- Carries a gearbox's input shaft and bearings, and draws out with them.
- Datum: the case's end face, x positive inwards.
- Case: 120 H7 bore; six M10 screws on a 140 mm circle. A 0.5 mm shim lies under the flange.
- Front bearing cup: 90 mm outside, back at x = 10, open end inwards. Rear cup: 85 mm, 25 mm wide, back at x = −76, open end outwards.
- A seal cap closes the outer end at x = −133 with six M8 screws on a 108 mm circle.
- Load: 10 kN tooth force at x = 60; thrust 6 kN outwards or 3 kN inwards.
- Oil in the case stands 22 mm below the axis. Both bearings need it, and each pumps oil towards its open end.
- The joint to the case must hold oil.
- 300 needed yearly.

A cored iron casting gives the barrel, ribs and oil pockets together; turning then finishes the seats from both ends. The cups bear on shoulders inside, which take thrust both ways. The barrel is 13.5 mm thick round the rear cup, and six 13 mm ribs carry the load to the flange.

Oil enters through a 6 mm hole drilled under the front cup. It fills a bath between the bearings. A weir with its lip 28 mm below the axis stops the front bearing from emptying that bath. What the rear bearing pumps outwards returns through an 8 mm hole. Both holes pass outside the cup seats, the return hole in a bead under the barrel.

These oil ways must point down, so the lowest flange screw stands 6° out of pitch and the cartridge fits one way only. An O-ring groove on the spigot gives a 3 mm cord 22 % squeeze.

The model, in build123d:

```python
"""Input cartridge."""

import math
from collections import namedtuple
from build123d import *

Bearing = namedtuple("Bearing", "name bore outside width cup angle rollers")
Holes = namedtuple("Holes", "places along drill depth tap tap_depth face reamed", defaults=(0, 0, None, False))
REAR_BEARING = Bearing("33209", 45, 85, 32, 25, 14.5, 19)
FRONT_BEARING = Bearing("33210", 50, 90, 32, 24.5, 15.5, 20)
SPIGOT_PLAY = 0.1
CLEARANCE = {8: 9, 10: 11, 12: 13.5}  # ISO 273
TAP_DRILL = {6: 5, 8: 6.8, 10: 8.5, 12: 10.2, 14: 12, 20: 17.5}
CARTRIDGE_R, CARTRIDGE_FLANGE, CARTRIDGE_CIRCLE, CARTRIDGE_SCREW = 84, 12, 140, 10
CARTRIDGE_END, BARREL_R, RIB = -133, 56, 13
CARTRIDGE_BORE = 120
CARTRIDGE_NOSE = 35
CARTRIDGE_SHIM = 0.5
FRONT_CONE_X, REAR_CONE_X = 42, -108
OIL_WAY_ANGLE, OIL_WAY_R, OIL_POCKET, BEAD = 280, 49, 12, 26  # the oil way lies in a bead under the barrel
FEED, RETURN = (6, 51), (8, 50)  # its drilled holes under the front and the rear cup: size, and radius from the axis
WEIR_R, WEIR_X = 28, (0, 7)  # keeps the front bearing from pumping the rear one's oil bath away
INDEX = 6  # the lowest screw stands so many degrees aside, so that the cartridge fits only with its oil way down
GROOVE_X = 4
GROOVE_WIDTH = 4
GROOVE_FLOOR = 115.3
CAP_R = 65
CAP = 10
CAP_CIRCLE = 108
CAP_SCREW = 8
DOWN = (Align.CENTER, Align.CENTER, Align.MAX)


def outline(*corners):
    """A face through (u, v) corners; a third number is that corner's radius."""
    face = Face(Wire.make_polygon([c[:2] for c in corners]))
    for u, v, *radius in corners:
        if radius:
            face = face.fillet_2d(radius[0], face.vertices().sort_by_distance((u, v, 0))[:1])
    return face if face.normal_at().Z > 0 else -face


def circle_of(diameter, count, start):
    angles = [math.radians(start + 360 * k / count) for k in range(count)]
    return [(diameter / 2 * math.cos(a), diameter / 2 * math.sin(a)) for a in angles]


def turned(corners):
    """The solid that (radius, z) corners sweep about z."""
    return Solid.revolve(Plane.XZ * outline(*corners), 360, Axis.Z)


def bore_of(holes):
    """What each of the holes takes away: its mouth is at its place and it runs in the direction `along`. A thread is drawn at its major diameter."""
    r, thread = holes.drill / 2, holes.tap / 2
    point = 0 if holes.reamed else r * math.tan(math.radians(31))  # reamed holes are drawn flat at the end
    wall = [(thread, 0), (thread, holes.tap_depth), (r, holes.tap_depth)] if holes.tap else [(r, 0)]
    if holes.face:
        wall = [(holes.face[0] / 2, 0), (holes.face[0] / 2, holes.face[1]), (wall[0][0], holes.face[1]), *wall[1:]]
    hole = turned([(0, 0), *wall, (r, holes.depth), (0, holes.depth + point)])
    return [Plane(place, z_dir=holes.along) * hole for place in holes.places]


def tapped(places, along, size, depth):
    return Holes(places, along, TAP_DRILL[size], depth + 5, size, depth)


def cartridge_screws():
    """Their (x, y) about the cartridge's axis; y points up."""
    places = circle_of(CARTRIDGE_CIRCLE, 6, 30)
    places[4] = circle_of(CARTRIDGE_CIRCLE, 6, 30 - INDEX)[4]
    return places


FRONT_CUP_X, REAR_CUP_X = FRONT_CONE_X - FRONT_BEARING.width, REAR_CONE_X + REAR_BEARING.width
FLANGE_X = -CARTRIDGE_SHIM - CARTRIDGE_FLANGE
CAP_SCREWS = tapped([(x, y, CARTRIDGE_END) for x, y in circle_of(CAP_CIRCLE, 6, 0)], (0, 0, 1), CAP_SCREW, 18)
BATH_X, REAR_POCKET_X = (REAR_CUP_X + 8, WEIR_X[0] - 4), REAR_CUP_X - REAR_BEARING.cup - 3  # ends of the oil pockets
OIL_HOLES = [Holes([(*circle_of(2 * FEED[1], 1, OIL_WAY_ANGLE)[0], CARTRIDGE_NOSE)], (0, 0, -1), FEED[0], CARTRIDGE_NOSE - BATH_X[1] + 3),
             Holes([(*circle_of(2 * RETURN[1], 1, OIL_WAY_ANGLE)[0], CARTRIDGE_END)], (0, 0, 1), RETURN[0], BATH_X[0] - CARTRIDGE_END + 3)]


def cartridge_ribs():
    with BuildPart() as rib:
        with BuildSketch(Plane.XZ):
            add(outline((BARREL_R - 4, CARTRIDGE_END + 5), (CAP_R - 2, CARTRIDGE_END + 5), (CARTRIDGE_R - 1, FLANGE_X + 5), (BARREL_R - 4, FLANGE_X + 5)))
        extrude(amount=RIB / 2, both=True)
        fillet(rib.edges().group_by(SortBy.LENGTH)[-1], 4)
    with BuildPart() as ribs:
        with BuildSketch(Plane.XY.offset(CARTRIDGE_END + 5)) as roots:
            Circle(BARREL_R)
            with PolarLocations(BARREL_R, 6):
                Rectangle(6, RIB)
            fillet(roots.vertices().sort_by_distance((0, 0, 0))[:12], 2.5)
            SlotArc(Edge.make_circle(OIL_WAY_R, start_angle=OIL_WAY_ANGLE, end_angle=OIL_WAY_ANGLE + 10), BEAD)  # runs into the rib beside it
            Circle(BARREL_R - 4, mode=Mode.SUBTRACT)
        extrude(amount=FLANGE_X - CARTRIDGE_END)
        with PolarLocations(0, 6):
            add(rib.part)
    return ribs.part


def oil_pockets(start=CARTRIDGE_END):
    """Cored clear of the cups' seats. Oil runs from the sump through the feed hole into the bath between the bearings;
    what the rear bearing pumps on to the cap comes back through the return hole"""
    with BuildPart() as pockets:
        for z0, z1 in ((start, REAR_POCKET_X), BATH_X):
            with BuildSketch(Plane.XY.offset(z0)):
                SlotCenterPoint(circle_of(OIL_WAY_R, 1, OIL_WAY_ANGLE)[0], circle_of(2 * OIL_WAY_R, 1, OIL_WAY_ANGLE)[0], OIL_POCKET)
            extrude(amount=z1 - z0)
    return pockets.part


def cartridge_outline():
    """The cartridge's section along z, which is the housing's x: the outside from the cap to the nose, then the bore back again."""
    spigot, front, rear = (CARTRIDGE_BORE - SPIGOT_PLAY) / 2, FRONT_BEARING.outside / 2, REAR_BEARING.outside / 2
    neck = rear - 4
    return [(CAP_R, CARTRIDGE_END), (CAP_R, CARTRIDGE_END + CAP), (BARREL_R, CARTRIDGE_END + CAP, 3), (BARREL_R, FLANGE_X, 3), (CARTRIDGE_R, FLANGE_X),
            (CARTRIDGE_R, -CARTRIDGE_SHIM), (spigot, -CARTRIDGE_SHIM, 0.4), (spigot, CARTRIDGE_NOSE - 1), (spigot - 1, CARTRIDGE_NOSE),
            (front + 1, CARTRIDGE_NOSE), (front, CARTRIDGE_NOSE - 1), (front, FRONT_CUP_X, 0.8), (neck, FRONT_CUP_X),
            (neck, WEIR_X[1], 0.8), (WEIR_R, WEIR_X[1]), (WEIR_R, WEIR_X[0]), (neck, WEIR_X[0], 3),
            (neck, REAR_CUP_X), (rear, REAR_CUP_X, 0.8), (rear, CARTRIDGE_END + 1), (rear + 1, CARTRIDGE_END)]


def ring(inside, outside, thickness):
    return turned([(inside / 2, 0), (outside / 2, 0), (outside / 2, thickness), (inside / 2, thickness)])


with BuildPart() as cartridge:
    add(turned(cartridge_outline()))
    add(cartridge_ribs())
    add(oil_pockets(), mode=Mode.SUBTRACT)
    add([hole for holes in (CAP_SCREWS, *OIL_HOLES) for hole in bore_of(holes)], mode=Mode.SUBTRACT)
    add(Pos(0, 0, GROOVE_X) * ring(GROOVE_FLOOR, CARTRIDGE_BORE, GROOVE_WIDTH), mode=Mode.SUBTRACT)
    with Locations(cartridge_screws()):
        Cylinder(CLEARANCE[CARTRIDGE_SCREW] / 2, -FLANGE_X, align=DOWN, mode=Mode.SUBTRACT)

result = cartridge.part
```
